A toy quadcopter of about 120 g needs a propeller that turns clockwise, seen from above, and lifts 45 g at 6,300 rpm from 4 mN m, with peaks of 8 mN m. It sits on an adapter whose 4.1 mm end has three flats, each 1.5 mm from the axis, from z = 22.9 to 26.5, with a 4.6 mm shoulder below and a pilot for a 1.4 x 6 mm screw (head 2.7 mm). A motor dome reaches z = 17.6 within 21 mm of the axis, a guard rim stands at 88.7 mm radius, and the next rotor, of equal size, is 169.7 mm away. Children will fly it into furniture. 200,000 a year.

The next rotor limits the radius to less than 85 mm. I take 68 mm, which leaves 34 mm between the discs and 21 mm to the guard. The tip then moves at 0.068 x 660 = 45 m/s, fast enough near children that I want a blade that bends. Polypropylene does, and moulding gives the twist for nothing.

There are two blades, about 20 mm wide near the hub and 12 mm at the tip. They are cambered sheets just under 0.8 mm thick, set for a pitch of 58 mm near the tip and flatter than true pitch toward the hub. The trailing edge hangs lowest, at about z = 21, and clears the dome by over 3 mm.

The hub is 8.4 mm across and 7 mm high. Its socket copies the three flats with 0.05 mm of play on each, so the flats carry the torque. The screw only holds the propeller down, through a 1 mm web, and its head lies in a 5.6 mm recess.

The model, in build123d:

```python
"""Propeller clockwise."""

import math
from build123d import *

CLEAR = 1.6
ADAPTER_D = 4.4
ADAPTER_FLATS = 3
FLATS = {1: 2, -1: 3}
HUB_D, HUB_Z, HUB_TOP, HUB_SOCKET, HUB_WEB, HUB_RECESS = 8.4, 23, 30, 3.5, 1, 5.6
PROP_R, BLADE_Z, BLADE_T, PROP_PITCH = 68, 27, 0.72, 58
BLADE = ((4, 0, 2.8), (25, -4, 8), (PROP_R - 5.1, -0.8, 5), (PROP_R - 5.1, 1.2, 5), (20, -4, 11.5))  # plan of one blade, leading edge at +y; hand = -1 mirrors it, so here that edge lies at -y


def belt(circles, grow=0.0, plane=Plane.XY):
    """The outline of a belt laid anticlockwise round circles; it passes inside those of negative radius."""
    circles, runs, edges = [(x, y, r + grow) for x, y, r, *_ in circles], [], []
    for (x0, y0, r0), (x1, y1, r1) in zip(circles, circles[1:] + circles[:1]):
        way = math.atan2(y1 - y0, x1 - x0) - math.asin((r1 - r0) / math.hypot(x1 - x0, y1 - y0))
        out = Vector(math.sin(way), -math.cos(way))
        runs.append((Vector(x0, y0) + out * r0, Vector(x1, y1) + out * r1))
    for (a, b), (c, _) in zip(runs, runs[1:] + runs[:1]):
        edges += [Edge.make_line(a, b), Edge.make_tangent_arc(b, b - a, c)]
    return plane * Wire(edges)


def prism(circles, z0, z1, grow=0.0, draft=0.0):
    """A belt outline raised from z0 to z1; it narrows on the way by the draft."""
    if not draft:
        return Solid.extrude(Face(belt(circles, grow, Plane.XY.offset(z0))), (0, 0, z1 - z0))
    lean = abs(z1 - z0) * math.tan(math.radians(draft))
    return Solid.make_loft([belt(circles, grow, Plane.XY.offset(z0)), belt(circles, grow - lean, Plane.XY.offset(z1))], ruled=True)


def post(d, free, root, at=(0, 0), draft=0.6):
    """A boss or core pin, d across at its free end, widening toward its root."""
    plane = Plane((*at, free), z_dir=(0, 0, math.copysign(1, root - free)))
    if not draft:
        return Solid.make_cylinder(d / 2, abs(root - free), plane)
    return Solid.make_cone(d / 2, d / 2 + abs(root - free) * math.tan(math.radians(draft)), abs(root - free), plane)


def span(a, b):
    """The solid between two polygons, corner to corner."""
    return Solid(Shell([Face(Wire.make_polygon(side)) for side in (a, b, *[(a[k - 1], a[k], b[k], b[k - 1]) for k in range(len(a))])]))


def rib(x0, x1, y0, y1, free, root, draft=0.6):
    """A straight rib or pocket, to size at its free end, widening toward its root."""
    lean = abs(root - free) * math.tan(math.radians(draft))
    return span(*([(x0 - g, y0 - g, z), (x1 + g, y0 - g, z), (x1 + g, y1 + g, z), (x0 - g, y1 + g, z)] for g, z in ((0, free), (lean, root))))


def driver(hand, z0, z1, play=0.0):
    """The end of an adapter, with the flats of its hand."""
    flats = [Rot(0, 0, 360 * k / FLATS[hand]) * rib(-5, 5, (ADAPTER_FLATS + play) / 2, 5, z0, z1, 0) for k in range(FLATS[hand])]
    return post(ADAPTER_D - 0.3 + play, z0, z1, draft=0).cut(*flats)


def blade_sheet(above, below, hand, reach=15, tip=PROP_R + 2):
    """The twisted, cambered sheet that one blade is trimmed from."""
    sections = []
    for x in (1, 12, 24, 38, 53, tip):
        slope = PROP_PITCH / (2 * math.pi * math.hypot(x, 16 - x / 5))
        line = lambda dz: [Vector(x, hand * y, BLADE_Z + slope * y - 0.011 * (y + 1) ** 2 + dz) for y in (-reach - 2, -2, reach - 2)]
        top, bottom = line(above), line(below)
        sections.append(Wire([Edge.make_bezier(a, b * 2 - (a + c) / 2, c) for a, b, c in (top, bottom)] + [Edge.make_line(top[k], bottom[k]) for k in (0, -1)]))
    return Solid.make_loft(sections)


hand = -1

plan = prism([(x, hand * y, r) for x, y, r in BLADE[::hand]], HUB_Z - 8, HUB_TOP + 4)
blade = blade_sheet(BLADE_T / 2 + 0.05, -BLADE_T / 2, hand) & plan
with BuildPart() as prop:
    add(post(HUB_D, HUB_TOP, BLADE_Z))
    add(post(HUB_D - 0.01, HUB_Z, BLADE_Z))
    fillet(prop.edges().group_by(Axis.Z)[-1], 0.5)
    add([blade, Rot(0, 0, 180) * blade])
    add([post(HUB_RECESS, HUB_Z + HUB_SOCKET + HUB_WEB, HUB_TOP, draft=2), driver(hand, HUB_Z, HUB_Z + HUB_SOCKET, 0.1)], mode=Mode.SUBTRACT)
    Hole(CLEAR / 2)

result = prop.part
```
